- This part joins a sprayer's brass lance to the spout, leak-tight, and passes the liquid through.
- Datum: the lance's rear end; forward is toward the nozzle.
- Lance: 10 mm outside, 6 mm bore. Two grooves, 2 mm wide and 8.8 mm across, start 4 and 12 mm from its end, with a knurl between them.
- Spout: end face at +7 mm, 22.6 mm across, with 64 radial vee grooves 0.35 mm deep on a 20.6 mm mean circle. Its bore is 16.4 mm, narrowing rearward to 16 mm at -6.5 mm and 15.6 mm at -7.5 mm, and widened to 18.6 mm for the last 2.3 mm to take an O-ring of 16 x 1.5 mm.
- Inside the spout, a spring retainer with a 6 mm hole ends at -7.5 mm and should be backed up if it creeps forward.
- A union nut clamps the part from the front: inner face at +9.3 mm, hole 14.2 mm.
- Load: about 82 N forward at 3 bar, plus the twist of a hand on the nozzle, at whatever angle it was clamped.
- 100,000 a year, in contact with cleaners and oils.

I mould the adapter in PP directly on the lance. The plastic fills the two grooves and the knurl over 19 mm of length, so the lance can neither pull out nor turn, and there is no joint to assemble.

The pilot is 16.1 mm across, which leaves 1.25 mm for the O-ring's 1.5 mm cord, a squeeze of 17%. Behind the ring it tapers to 15.7 mm, to clear the narrowing bore. It reaches back to -7 mm, half a millimetre from the retainer, and so catches it if it creeps. Its rear edge is rounded to lead in.

A 22.5 mm flange, 2.3 mm thick, fills the space between the spout's face and the nut. Its rear carries 64 fine radial teeth that mesh with the spout's vees. A single key would fix one angle; these hold at any of 64.

In front, a 13.5 mm stub passes through the nut's hole and supports the lance.

The model, in FreeCAD:

```python
"""Lance adapter. Round pilot, toothed flange and stub, about the lance's origin."""

import math
import FreeCAD as App
import Part
from FreeCAD import Vector

DRAFT = 1
SLOPE = math.tan(math.radians(DRAFT))
SPOUT_D = 22.6
SPOUT_END = 67
SPOUT_SEAL_D = 18.6
SPOUT_SEAL_L = 2.3
GROOVE_W = 2
LANCE_D, STUB_D, STUB_END, STUB_EDGE = 10, 13.5, 79, 1.4
NUT_END = 71.5
NUT_WALL = 2.2
ADAPTER_AT, ADAPTER_D, ADAPTER_BORE, ADAPTER_FLANGE_D = 53, 16.1, 10.8, 22.5  # its pilot backs the retainer up
FACE_TEETH, FACE_TOOTH, FACE_TOOTH_L = 64, 0.5, 1.6
LANCE_AT, ANCHORS, ANCHOR_D = 60, (4, 12), 8.8


def face_teeth(length, z):
    """Fine radial vees between the adapter's flange and the spout's end. They mesh at any of 64 angles, and keep the lance from turning."""
    tooth = Part.makeBox(length, FACE_TOOTH, FACE_TOOTH, Vector(-length / 2, -FACE_TOOTH / 2, -FACE_TOOTH / 2))
    tooth = tooth.rotated(Vector(0, 0, 0), Vector(1, 0, 0), 45)
    tooth = tooth.translated(Vector((SPOUT_SEAL_D + SPOUT_D) / 4, 0, z))
    return [tooth.rotated(Vector(0, 0, 0), Vector(0, 0, 1), i * 360 / FACE_TEETH) for i in range(FACE_TEETH)]


def make_lance(length):
    """Its origin lies on its rear end."""
    # The knurl between the anchor grooves, which keys the lance in the adapter, is drawn smooth
    lance = Part.makeCylinder(LANCE_D / 2, length)
    for at in ANCHORS:
        groove = Part.makeCylinder(LANCE_D / 2, GROOVE_W, Vector(0, 0, at))
        groove = groove.cut(Part.makeCylinder(ANCHOR_D / 2, GROOVE_W, Vector(0, 0, at)))
        lance = lance.cut(groove)
    return lance


def fillet_circle(shape, circle_r, fillet_r):
    """Fillets the circular edge of radius circle_r."""
    edges = [e for e in shape.Edges if isinstance(e.Curve, Part.Circle) and abs(e.Curve.Radius - circle_r) < 0.001]
    return shape.makeFillet(fillet_r, edges)


start, flange, shoulder, end = (at - LANCE_AT for at in (ADAPTER_AT, SPOUT_END, NUT_END - NUT_WALL, STUB_END))
seal = flange - SPOUT_SEAL_L - 0.5
neck_r = STUB_D / 2 + 0.15
pilot_r = ADAPTER_D / 2 - (seal - start) * SLOPE

profile = [
    (0, 0), (ADAPTER_BORE / 2, 0), (ADAPTER_BORE / 2 - start * SLOPE, start),
    (pilot_r, start), (ADAPTER_D / 2, seal), (ADAPTER_D / 2, flange),
    (ADAPTER_FLANGE_D / 2, flange), (ADAPTER_FLANGE_D / 2, shoulder), (neck_r, shoulder),
    (STUB_D / 2, end), (0, end), (0, 0),
]
face = Part.Face(Part.makePolygon([Vector(x, 0, z) for x, z in profile]))
adapter = face.revolve(Vector(0, 0, 0), Vector(0, 0, 1), 360)
adapter = fillet_circle(adapter, neck_r, 0.2)
adapter = fillet_circle(adapter, STUB_D / 2, STUB_EDGE)
adapter = fillet_circle(adapter, pilot_r, 0.8)

adapter = adapter.fuse(face_teeth(FACE_TOOTH_L, flange))
# The lance that it is moulded on
adapter = adapter.cut(make_lance(end))

result = adapter
Part.show(result)
```
